A coloured cover fills a recess in the back of a toy robot and keeps its volume knob from being pulled off. Measure from table level on the body's axis, outside toward −y, z up, mm.

- The recess is 2.0 deep in an egg-shaped torso of 44 radius, widest at z 52.5. It runs from z 43 to 90 at the middle and out to the side seam at y = 0.
- Four 2.2 × 6.5 screws come from inside at (x, z) ±22, 74 and ±27, 47.5, through 1.6 floors whose outer faces are at y −25.5.
- Knob: 18 across at z 58, with a 21.6 × 1 flange whose outer face is at y −38.9. It turns freely and may be pulled with 90 N.
- Body screws, 4.9 heads, must be reached at ±17, 82.
- Arm pegs, 12.2, pass through at (±38.5, 0, 71), rising 18° outward, beside flat pads.
- 50,000 a year, for indoor use.

Moulding the cover in coloured ABS gives the second colour without paint. At 1.9 mm thick it lies in the 2.0 mm recess with 0.1 mm to spare, and its outline clears the edge by 0.2 mm.

The knob sets the main feature. A 19 mm bore lets the 18 mm knob turn but overlaps its 21.6 mm flange by 1.3 mm a side. A collar round the bore reaches inward to 0.6 mm from the flange, so the knob runs free until it is pulled. The 90 N then passes to four screws, about 18 N on each upper one and 27 N on each lower one.

Those screws enter 4.6 mm bosses from inside, so none shows. Two holes of about 6.8 mm leave the body screws within reach of a driver. The flat shoulder pads blend into the egg with an 8 mm radius, and their peg holes are 12.7 mm, which clears the pegs by 0.25 mm a side.

The part in CadQuery (millimetres):

```python
"""Back panel."""

import math
import cadquery as cq

DRAFT = 0.6
SLOPE = math.tan(math.radians(DRAFT))
REVEAL = 0.15  # each shell stops this short of the seam's plane
LAND = 1.0
RIB = 1.2
PLAY = 0.2  # a side, between mouldings that must go together
SMALL_PILOT = 1.8
SMALL_BOSS = 4.6
WELL_D = 5.8
WELL_FLOOR = 2.0
MEET = 8  # the rear shells' screw wells reach this far into the front shells
BELLY_Z, BELLY_R, BELLY_UP, BELLY_DOWN, BELLY_FULL = 52.5, 44, 50, 42.5, 2.4
PANEL_T = 1.9
HIP_V, HIP_SIDE, COLLAR_SIDE, COLLAR_Z = 30.5, 47, 94.5, 90
BACK = [(37.5, (HIP_V + 3 * HIP_SIDE) / 4), (50, HIP_SIDE), (50, COLLAR_SIDE), (13, COLLAR_Z)]
BACK_ROUND = 20  # at the corners short of the sides
PANEL_SCREWS = [(-22, 74), (22, 74), (-27, 47.5), (27, 47.5)]
PANEL_BOSS_Y = -25.5
BODY_SCREWS = [(-17, 82), (17, 82)]
SHOULDER_X, SHOULDER_Z, SHOULDER_TILT = 38.5, 71, 18
SHOULDER_BLEND = 8
SHOULDER_BORE = 12.5
KNOB_Z = 58
KNOB_D = 18
KNOB_FOOT = 37.9
KNOB_FLANGE_T = 1
KNOB_SEAT = KNOB_FOOT + KNOB_FLANGE_T + 0.6
BACK_BORE = (KNOB_Z, KNOB_D + 1, -KNOB_SEAT, 1 - KNOB_SEAT)


def at_shoulders(tool):
    """A tool drawn along x, set on both shoulders' axes."""
    return (
        tool.rotate((0, 0, 0), (0, 1, 0), -SHOULDER_TILT)
        .translate((SHOULDER_X, 0, SHOULDER_Z))
        .mirror("YZ", union=True)
    )


def cone(x, z, d0, y0, d1, y1):
    return cq.Workplane(
        obj=cq.Solid.makeCone(d0 / 2, d1 / 2, abs(y1 - y0), cq.Vector(x, y0, z), cq.Vector(0, y1 - y0, 0))
    )


def post(x, z, d, tip, root):
    """A round boss or core along y, d across at its tip, with draft toward its root."""
    return cone(x, z, d, tip, d + 2 * SLOPE * abs(root - tip), root)


def pilot(x, z, d, mouth, floor):
    """A tapping screw's pilot hole with its lead-in; it has draft, and is d across halfway along the screw's grip."""
    core = cone(x, z, d + 2 * SLOPE * d, mouth, d + 2 * SLOPE * (d - abs(floor - mouth)), floor)
    return core.union(cone(x, z, d + 0.6, mouth, d - 0.2, mouth + math.copysign(0.4, floor - mouth)))


def egg(r, up, down, degrees, full=2):
    """A point of an egg's outline, so many degrees above its widest place; full is 2 for an elliptic lower half."""
    c, s = math.cos(math.radians(degrees)), math.sin(math.radians(degrees))
    if s >= 0:
        return r * c, up * s
    swell = (abs(c) ** full + abs(s) ** full) ** (-1 / full)
    return r * c * swell, down * s * swell


def belly(depth):
    """The torso's egg."""
    outline = [egg(BELLY_R - depth, BELLY_UP - depth, BELLY_DOWN - depth, a, BELLY_FULL) for a in range(-80, 81, 10)]
    return (
        cq.Workplane("YZ", origin=(0, 0, BELLY_Z))
        .spline(outline)
        .lineTo(0, outline[-1][1])
        .lineTo(0, outline[0][1])
        .close()
        .revolve(360, (0, 0), (0, 1))
    )


def chest_form(depth, flat):
    """The torso's egg with its two shoulder flats, which lie at x = flat along the shoulders' axes."""
    beside = (
        cq.Workplane("XY", origin=(0, 0, -30))
        .polyline([(flat - 30 * SLOPE, -30), (20, -30), (20, 30), (flat + 30 * SLOPE, 30)])
        .close()
        .extrude(60)
    )
    return belly(depth).cut(at_shoulders(beside))


def panel_prism(grow):
    """The panel's outline, grown by so much, drawn along the pull with draft as far as the seam."""
    corners = [(-x, z) for x, z in BACK] + BACK[::-1]
    face = cq.Face.makeFromWires(cq.Wire.makePolygon([cq.Vector(x, -50, z) for x, z in corners], close=True))
    face = face.fillet2D(BACK_ROUND, [v for v in face.Vertices() if abs(v.X) < 45])
    return (
        cq.Workplane("ZX", origin=(0, -50, 0))
        .add(face.outerWire())
        .toPending()
        .offset2D(grow + 50 * SLOPE, "intersection")
        .extrude(50 - REVEAL, taper=DRAFT)
    )


# The panel's wall
cover = (
    chest_form(0, 0)
    .faces("%PLANE")
    .filter(lambda f: abs(f.Center().x) > 1)
    .edges()
    .fillet(SHOULDER_BLEND)
    .cut(chest_form(PANEL_T, -PANEL_T))
    .intersect(panel_prism(-PLAY))
)

# Screw bosses, and a collar that is the seat of the knob's flange, cut off where they run into the wall
height, d, seat, waist = BACK_BORE
root_form = belly(LAND)
for x, z in PANEL_SCREWS:
    cover = cover.union(post(x, z, SMALL_BOSS, PANEL_BOSS_Y, -60).intersect(root_form))
cover = cover.union(post(0, height, d + 2 * RIB, seat, -60).intersect(root_form))

for x, z in PANEL_SCREWS:
    cover = cover.cut(pilot(x, z, SMALL_PILOT, PANEL_BOSS_Y, PANEL_BOSS_Y - (5.5 if z > BELLY_Z else 7)))

# The knob's bore, from its waist outward
cover = cover.cut(post(0, height, d, waist, -60))

# The shoulders' bores
cover = cover.cut(at_shoulders(cq.Workplane("YZ").circle(SHOULDER_BORE / 2 + 0.1).extrude(5, both=True)))

# The holes over the two upper screw wells
for x, z in BODY_SCREWS:
    cover = cover.cut(post(x, z, WELL_D + 0.2, MEET - WELL_FLOOR, -60))

result = cover
```
